Four of these brackets on each mower, 800 a year, hold the track beams off the chassis so that a beam can be unbolted with its wheels. The chassis side is a flat plate 8 mm thick, with four M10 clearance holes 44 mm apart lengthwise and 70 mm apart in height, centred 133 mm above the floor, and its screws come from inside, where the only access is. The beam's flat wall stands parallel, 43 mm outside the plate, from 68 to 146 mm above the floor; one bracket may have to take 2.1 kN of wheel load acting 93 mm from the plate, in mud and water.

Since the screws come from inside, the threads must be on the bracket, where no spanner reaches. A channel gives a flat back for weld nuts and two flanges that reach the beam.

I fold it from 6 mm S235, 100 mm wide and 110 mm high, with flanges 43 mm deep. The inner bend radius of 8 mm leaves 72 mm of flat, so the M10 weld nuts seat beside the bends. Their 12.5 mm holes are close enough to the bends to be pulled out of round, so they are drilled after folding.

The load makes 2.1 kN × 93 mm = 195 N m. Over the 70 mm bolt spacing, that is 1.4 kN for each of the two lower screws. The flanges meet the beam up to 144 mm above the floor. Above that their edges slope back by 10 mm, as the beam's wall soon curves away.

CAD program (build123d, mm):

```python
"""Beam bracket. x = 0 is its back, on the chassis plate; z = 0 is its lower edge, 78 mm above the floor."""

from build123d import *

SIDES = (-1, 1)
WELD_NUT_HOLE = {8: 10.5, 10: 12.5}
BODY_X = 407
TRACK_X = 500
CARCASS = 14
LUG_H = 18
WHEEL_R = 78
ROLLER_R = 56
AXLE_Z, ROLLER_Z = (r + CARCASS + LUG_H for r in (WHEEL_R, ROLLER_R))
BEAM_W = 100
BEAM_NOSE_R = 34
BRACKET_W = 100
BRACKET_T = 6
BRACKET_Z = 78
BRACKET_H = 110
BRACKET_BOLTS = (44, 70)


def corners(width, height):
    return [(sx * width / 2, sy * height / 2) for sx in SIDES for sy in SIDES]


def outline(points, radii=None):
    """A polygon with rounded corners."""
    with BuildSketch(mode=Mode.PRIVATE) as s:
        with BuildLine():
            Polyline(*points, close=True)
        make_face()
        radii = radii if isinstance(radii, (list, tuple)) else [radii] * len(points)
        for p, r in zip(points, radii):
            if r:
                fillet(s.vertices().sort_by_distance(Vector(p))[0], r)
    return s.sketch_local


def folded(points, t, r=None):
    """Section of a folded sheet. The points run along one face; the metal lies to their left."""
    r, pts = r or t, [Vector(p) for p in points]
    ways = [(b - a).normalized() for a, b in zip(pts, pts[1:])]
    lefts = [Vector(-w.Y, w.X) for w in ways]
    other = [p + (a + b) * (t / (1 + a.dot(b))) for p, a, b in zip(pts, lefts[:1] + lefts, lefts + lefts[-1:])]
    turns = [a.cross(b).Z > 0 for a, b in zip(ways, ways[1:])]
    near, far = [0, *(r + t if left else r for left in turns), 0], [0, *(r if left else r + t for left in turns), 0]
    return outline(pts + other[::-1], near + far[::-1])


def holes(plane, d, *places, depth=60):
    """Round holes through the part that is being built."""
    add([Solid.make_cylinder(d / 2, 2 * depth, Plane(plane.from_local_coords((u, v, -depth)), plane.x_dir, plane.z_dir)) for u, v in places], mode=Mode.SUBTRACT)


reach, y, top = TRACK_X - BEAM_W / 2 - BODY_X, BRACKET_W / 2, AXLE_Z + BEAM_NOSE_R - BRACKET_Z
with BuildPart() as p:
    with BuildSketch():
        add(folded([(reach, y), (0, y), (0, -y), (reach, -y)], BRACKET_T, BRACKET_T + 2))
    extrude(amount=BRACKET_H, dir=(0, 0, 1))
    with BuildSketch(Plane.XZ):
        add(outline([(reach, top), (reach, BRACKET_H), (reach - 10, BRACKET_H)]))
    extrude(amount=BRACKET_W, both=True, mode=Mode.SUBTRACT)
    holes(Plane.YZ, WELD_NUT_HOLE[10], *[(u, BRACKET_H / 2 + v) for u, v in corners(*BRACKET_BOLTS)])

result = p.part
```
